- Used at four screws that hold a printed action camera mount on the roof of a quadcopter.
- The mount's foot is 3 mm thick with 5.1 mm holes, and lies on a 2 mm hard plate.
- Each screw is a countersunk M3 × 13 with a 5.6 mm head. It passes foot and plate into a threaded post and should reach at least 6 mm into it; the thread is 9 mm deep.
- The printed plastic creeps under load, yet the screws must stay tight through vibration and the mount must not rattle.
- The camera loads the whole mount with 4 N.
- Annual need: 1,200.

Screw tension must not pass through plastic that creeps. A flanged aluminium sleeve goes through the foot and stands on the plate, so the screw tightens metal against the plate.

The neck is 4.8 mm across, for the 5.1 mm hole, and 2.9 mm long. That is 0.1 mm less than the foot, so the flange squeezes the print slightly before the neck seats: enough to stop rattle, with a hard limit. The flange is 7.4 mm across and reaches 1.15 mm beyond the hole all round.

It is 1.5 mm high, which holds the whole 1.2 mm deep countersink above the thin neck. The total height is 4.4 mm, so the screw enters the post by 13 − 4.4 − 2 = 6.6 mm.

The part is turned from 6061 bar and left bright.

CAD program (build123d, mm):

```python
"""Mount spacer."""

from build123d import *

M3_CLEAR = 3.2
M3_FLAT_HEAD = 5.6
FOOT_T = 3
SPACER_D, SPACER_H, SPACER_NECK, SPACER_CHAMFER = 7.4, 1.5, 4.8, 0.3
PINCH = 0.1  # by which a flange can squeeze the print before its neck seats
BASE = (Align.CENTER, Align.CENTER, Align.MIN)
HANG = (Align.CENTER, Align.CENTER, Align.MAX)


def spacer(flange_d, flange_h, neck_d, neck_l, bore, sink=0):
    """A flanged sleeve that gives its screw a hard stop in a printed part. The flange stands on z = 0."""
    with BuildPart() as part:
        Cylinder(flange_d / 2, flange_h, align=BASE)
        chamfer(part.edges().group_by(Axis.Z)[-1], SPACER_CHAMFER)
        Cylinder(neck_d / 2, neck_l, align=HANG)
        with Locations((0, 0, flange_h)):
            if sink:
                CounterSinkHole(bore / 2, sink / 2, counter_sink_angle=90)
            else:
                Hole(bore / 2)
    return part.part


MOUNT_SPACER = (SPACER_D, SPACER_H, SPACER_NECK, FOOT_T - PINCH, M3_CLEAR, M3_FLAT_HEAD)

result = spacer(*MOUNT_SPACER)
```
